Two opposed jaws on a small air gripper pull the plastic runner out of a mould. Each jaw is held by two M3 screws to a finger 10 mm wide. With the fingers shut, the finger's face lies 12 mm from the plane where the jaws meet. Its screw holes are 26 and 32 mm above the jaw's tip, its lower end is at 22 mm, and its pivot is at 48 mm. Each finger opens 25° and presses with 0.7 N m. The runner weighs up to 0.5 kg, its thickness varies from mould to mould, and it tugs with about 16 N when the arm stops. The gripper must be able to shut fully when empty. 600 jaws are wanted each year.

At the middle of the gripping face, 41 mm below the pivot, 0.7 N m gives only 17 N. Two smooth jaws with a friction of 0.3 would hold about 10 N against a 16 N tug, so the face has to bite.

I mill the jaw from C45 flat bar and cut crossed V grooves into it, 3 mm apart and 1.5 mm deep. Each groove is 3 mm wide and meets the next, and the outermost run along the face's four edges, so all that is left of the face is 7 x 5 = 35 small points that dig into a sprue of any thickness. Grooves 1.3 mm deep that stop short of the edges would be only 2.6 mm wide, and leave flats 0.4 mm wide between them, with a flat border of 1.2 mm all round. On a flat runner these add up to 4.4 x 3.6 = 16 mm², and 17 N presses them on with about 1 MPa, while plastic yields at tens of MPa. Such a jaw holds little more than the smooth one's 10 N, and can drop the runner.

On 35 points, 17 N is 0.5 N each, which a sharp point can't carry without sinking in. When the runner tugs, a point bears on three of its four flanks, and the front one, at 45°, adds about a third of the load to the friction. The two jaws then hold about 2 x 17 x (0.3 + 0.33) = 21 N against the 16 N tug. Hardening to 48 HRC keeps the points sharp, and zinc plating follows, with a bake.

The gripping head is 20 mm wide and 14 mm high at the face. Above it a 4 mm plate lies on the outside of the finger, with two 3.4 mm holes. The head, with the 5 mm radius in its inside corner, ends just below the finger. Its face stays 0.1 mm short of the meeting plane, so the empty gripper shuts without the points hammering each other.

The model, in FreeCAD:

```python
"""Runner jaw. y = 0 where the jaws meet, z = 0 at the tip."""

import math
import FreeCAD as App
import Part
from FreeCAD import Vector

BACK = Vector(0, 1, 0)
CLEAR = {3: 3.4, 4: 4.5, 5: 5.5, 6: 6.6, 8: 9, 10: 11}
MILL_R = 5  # inside corners of milled pieces
RAIL_PITCH = 60
FINGER_V = 7
JAW_W, JAW_T, JAW_Z, JAW_TIP, JAW_SCREW_Z = 20, 4, (170, 206), 14, (202, 196)
JAW_PLAY, TOOTH_PITCH, TOOTH_DEEP = 0.1, 3, 1.5  # crossed V grooves, half as deep as their pitch, so that they meet in points

XY = App.Placement()
YZ = App.Placement(Vector(0, 0, 0), App.Rotation(Vector(1, 1, 1), 120))  # x along y, y along z


def spots(length, pitch=RAIL_PITCH, end=15):
    """Evenly spaced places about the middle of a length."""
    count = int((length - 2 * end) // pitch) + 1
    return [(k - (count - 1) / 2) * pitch for k in range(count)]


def both(width, middle=0):
    return (middle - width / 2, middle + width / 2)


def shape(*corners):
    """A face through corners (x, y) or (x, y, radius)."""
    ends, edges = [], []
    for k, corner in enumerate(corners):
        here = Vector(*corner[:2])
        a, b = ((Vector(*c[:2]) - here).normalize() for c in (corners[k - 1], corners[(k + 1) % len(corners)]))
        radius, half = corner[2] if len(corner) > 2 else 0, a.getAngle(b) / 2
        reach = radius / math.tan(half)
        ends.append((here + a * reach, here + (a + b).normalize() * (radius * (1 / math.sin(half) - 1)), here + b * reach))
    for (start, middle, end), (following, _, _) in zip(ends, ends[1:] + ends[:1]):
        if (end - start).Length > 1e-6:
            edges.append(Part.Arc(start, middle, end).toShape())
        if (following - end).Length > 1e-6:
            edges.append(Part.LineSegment(end, following).toShape())
    return Part.Face(Part.Wire(edges))


def along(face, plane, span):
    """Extrudes a face drawn on a plane between two heights above it."""
    solid = face.translated(Vector(0, 0, min(span))).extrude(Vector(0, 0, abs(span[1] - span[0])))
    return solid.transformed(plane.toMatrix())


FINGER_OUT = FINGER_V + 5


def jaw_grooves():
    """The places of the V grooves that run up the jaw's face, and of those across it; the outermost lie 0.5 outside its edges."""
    return spots(JAW_W, TOOTH_PITCH, -1), [JAW_TIP / 2 + z for z in spots(JAW_TIP, TOOTH_PITCH, -1)]


height, face, root, (xs, zs) = JAW_Z[1] - JAW_Z[0], JAW_PLAY, JAW_PLAY + TOOTH_DEEP, jaw_grooves()
jaw = along(shape((face, 0), (FINGER_OUT + JAW_T, 0, 5), (FINGER_OUT + JAW_T, height), (FINGER_OUT, height), (FINGER_OUT, JAW_TIP + 3, MILL_R), (face, JAW_TIP)), YZ, both(JAW_W))
for x in xs:  # the grooves' 45 degree flanks are drawn from the meeting plane, and cross at the points
    jaw = jaw.cut(along(shape((x - root, 0), (x + root, 0), (x, root)), XY, (0, JAW_TIP + 2))).removeSplitter()
for z in zs:
    jaw = jaw.cut(along(shape((0, z - root), (root, z), (0, z + root)), YZ, both(JAW_W))).removeSplitter()
for z in JAW_SCREW_Z:
    jaw = jaw.cut(Part.makeCylinder(CLEAR[3] / 2, JAW_T, Vector(0, FINGER_OUT, z - JAW_Z[0]), BACK))

result = jaw
Part.show(result)
```
